Grippers are bolted to the last axis of a palletizing robot through an adapter plate. On the robot's side is a reducer's output face, 54 mm in diameter, with a centring nose 12 mm in diameter and 3 mm long and six M4 threads on a 22 mm circle, the first at 15°. The gripper's side must follow ISO 9409-1-50-4-M6: four M6 threads on a 50 mm circle at 45°, a 31.5 mm centring bore, and a 6 mm dowel hole on the same circle at 0°. The gripper and its load weigh 10 kg together, and the axis turns them with up to 23 N m. The robots pack cartons in a dry hall; 40 plates are made a year.

Two bolt circles have to fit in one plate without getting in each other's way. The M4 screws therefore sit at the bottom of the gripper's centring bore. That bore is 31.5 mm wide and 10 mm deep; the screw heads reach 14.5 mm from the axis and 4 mm up, which leaves 6 mm for the gripper's own spigot. Below them is a 6 mm floor, with a 12 mm hole that centres on the reducer's nose.

At the peak each M4 screw must carry 23 / 0.011 / 6 = 350 N by friction, which at a coefficient of 0.15 asks for 2.3 kN of clamping. Well-tightened M4 screws give that.

The plate is 16 mm thick, so the M6 threads can be 9 mm deep and the dowel hole 7 mm without breaking through. Its diameter is 84 mm. It is turned from 6061 bar, which keeps both centring bores true to each other, then drilled and tapped on the mill and painted. Both end faces, the centring bores with the floor under the screw heads, and all holes are masked: paint would close the fits, and it creeps under load, so that the screws lose their clamping.

The part in build123d (millimetres):

```python
"""Tool plate."""

from collections import namedtuple
from build123d import *

CLEAR = {3: 3.4, 4: 4.5, 5: 5.5, 6: 6.6, 8: 9, 10: 11}
LEAD_IN = 0.5
TOOL_PCD, TOOL_PILOT = 50, 31.5  # ISO 9409-1-50-4-M6
WRIST_FLOOR = 30
TOOL_PLATE_D = 84
TOOL_PLATE_T = 16
Servo = namedtuple("Servo", "name frame length pilot pcd m shaft shaft_l cap_d cap_l watts torque grams")
WRIST_SERVO = Servo("Wrist servo", frame=40, length=76, pilot=30, pcd=46, m=3, shaft=8, shaft_l=25, cap_d=24, cap_l=10, watts=100, torque=0.32, grams=600)
Reducer = namedtuple("Reducer", "name kind flange pcd m count pilot pilot_l out out_pcd out_m nose bore servo motor_at ratio rated peak speed grams")
TWIST = Reducer("Wrist reducer", "strain wave", flange=88, pcd=74, m=4, count=6, pilot=60, pilot_l=12, out=54, out_pcd=22, out_m=4, nose=12, bore=0,
                servo=WRIST_SERVO, motor_at=(0, 0, -WRIST_FLOOR), ratio=50, rated=7, peak=23, speed=300, grams=750)
DOWN = (Align.CENTER, Align.CENTER, Align.MAX)
Bore = namedtuple("Bore", "at along d depth kind sink")  # kind: "drill", "flat" (counterbore), "tap" or "fit"


def circle_of(count, pcd, z=0, start=0):
    return [Rot(0, 0, start + 360 * k / count) * Pos(pcd / 2, 0, z) for k in range(count)]


def within(frame, places):
    return [frame * place for place in places]


def holes(p, places, d, depth, kind="drill", sink=0):
    """Holes down from each place. They are noted on the builder, for the programs and the list of threads."""
    with Locations(*places):
        Cylinder(d / 2, depth, align=DOWN, mode=Mode.SUBTRACT)
        if sink:
            Cone(d / 2, sink / 2, (sink - d) / 2, align=DOWN, mode=Mode.SUBTRACT)
    p.bores = getattr(p, "bores", []) + [Bore(place.position, -Plane(place).z_dir, d, depth, kind, sink) for place in places]


def tapped(p, places, m, depth):
    holes(p, places, m, depth, "tap")


def outline(points, plane=Plane.XY):
    """A sketch through corners (u, v) or (u, v, radius)."""
    with BuildSketch() as s:
        flat = [q[:2] for q in points]
        clockwise = sum(a[0] * b[1] - a[1] * b[0] for a, b in zip(flat, flat[1:] + flat[:1])) < 0
        Polygon(*(flat[::-1] if clockwise else flat), align=None)
        for u, v, r in (q for q in points if len(q) == 3):
            fillet(s.vertices().sort_by_distance((u, v, 0))[0], r)
    return plane * s.sketch


def turned(p, *points):
    """Revolves corners (r, z) or (r, z, chamfer) about z, and notes the profile for the lathe."""
    p.profile = []
    for before, corner, after in zip(points[-1:] + points[:-1], points, points[1:] + points[:1]):
        at = Vector(corner[:2])
        ends = [at + (Vector(q[:2]) - at).normalized() * corner[2] for q in (before, after)] if len(corner) == 3 else [at]
        p.profile += [(q.X, q.Y) for q in ends]
    revolve(outline(p.profile, Plane.XZ), Axis.Z)


def finished(p, **notes):
    part = p.part
    part.bores, part.profile = getattr(p, "bores", []), getattr(p, "profile", None)
    vars(part).update(notes)
    return part


def tool_face(p, face):
    """ISO 9409-1-50-4-M6, with its dowel hole."""
    tapped(p, within(face, circle_of(4, TOOL_PCD, 0, 45)), 6, 9)
    holes(p, [face * Pos(TOOL_PCD / 2, 0)], 6, 7, "fit")


def output_screws(g, z=0):
    return circle_of(6, g.out_pcd, z, 15)


r, top = TOOL_PLATE_D / 2, TOOL_PLATE_T
with BuildPart() as p:
    turned(p, (TWIST.nose / 2, 0, LEAD_IN), (r, 0, 1), (r, top, 1), (TOOL_PILOT / 2, top, LEAD_IN), (TOOL_PILOT / 2, top - 10), (TWIST.nose / 2, top - 10))
    holes(p, output_screws(TWIST, top - 10), CLEAR[TWIST.out_m], top - 10)
    tool_face(p, Pos(0, 0, top))

result = finished(p)
```
